Two parallel link plates, 50 mm thick with 196 mm between their inner faces, work the elbow of a folding crane. At their upper ends they swing on one 120 mm pin. This part joins the two plates there, round the pin, so that they move as one. Each plate's bronze bush is 80 mm long and 130 mm outside, flush with the plate's outer face, so 30 mm of it sticks out inward and needs support. The links carry 960 kN between them at the rated lift, and the bushes should see no more than about 50 MPa. With the crane folded, a neighbouring rocker comes within 83 mm of the pin's axis. Four are needed each year.

Each bush carries 480 kN. Over the plate's 50 mm alone that would be 480,000/(120 × 50) = 80 MPa; over the full 80 mm it is 50. So the tie has to be more than a spacer: it continues the bush's seat inward from each plate.

That makes it a thick tube, 196 mm long and concentric with the pin. The bore is 130 mm, to suit the bushes. Outside, the folded rocker allows a radius of 83 mm. I take 160 mm diameter, which leaves 15 mm of wall and 3 mm of air.

It is sawn from S355 tube, 160 mm outside with a 120 mm bore, which leaves 5 mm a side to machine, and welded between the plates. The seat is bored and honed only then, in one pass with both links, because welding would pull separately finished bores out of line and the bushes would bear on their edges.

Square ends wouldn't do for the weld. The inner 30 mm of a bush puts 480 × 30/80 = 180 kN on it, and the rocker leaves room for a fillet of 3 mm at most, 2.1 mm in the throat: 180,000/(π × 160 × 2.1) = 170 MPa, too much for a weld that is loaded at every lift. So both ends are bevelled from outside before welding, 15 mm deep at 45 degrees, and the weld fills the whole finished wall: 180,000/(π × 145 × 15) = 26 MPa. It is then dressed flush with the tube, to keep the 3 mm of air. The sawn tube keeps 5 mm of square face inside each bevel, to stand against the plate; the boring takes that away, so the program, which has the finished bore, shows a sharp edge there.

CAD program (build123d, mm):

```python
"""Elbow link tie. The tube between the links' upper eyes, in which their bushes run on. The ends are drawn with their weld bevels, and the bore as finished after welding."""

from build123d import *

KNEE_PIN = 120
ELBOW_LINK_T = 50
CHEEK_X = 150
LINK_TUBE_D = 160
BUSH_WALL = 5


def rounded(shape, radii):
    """A sketch with its corners (x, y, r) rounded."""
    with BuildSketch() as sketch:
        add(shape)
        for x, y, radius in radii:
            fillet(sketch.vertices().sort_by_distance((x, y, 0))[0], radius)
    return sketch.sketch


def outline(points):
    """A closed sketch through (x, y) corners; (x, y, r) rounds that corner."""
    with BuildSketch() as sketch:
        Polygon(*[p[:2] for p in points], align=None)
    return rounded(sketch.sketch, [p for p in points if len(p) > 2])


def turned(profile):
    """A round piece about Z from its (r, z) section."""
    with BuildPart() as part:
        with BuildSketch(Plane.XZ):
            add(outline(profile))
        revolve(axis=Axis.Z)
    return part.part


KNEE_EYE = (85, KNEE_PIN + 2 * BUSH_WALL)
ELBOW_LINK_X = CHEEK_X - 2 - ELBOW_LINK_T
d = LINK_TUBE_D
bore = KNEE_EYE[1]
length = 2 * ELBOW_LINK_X
lead = 0
bevel = (d - bore) / 2  # at 45 degrees, through the finished wall

inside = [(bore / 2 + lead, length), (bore / 2, length - lead), (bore / 2, lead), (bore / 2 + lead, 0)] if lead else [(bore / 2, length), (bore / 2, 0)]

result = turned([(d / 2, bevel), (d / 2, length - bevel), *inside])
```
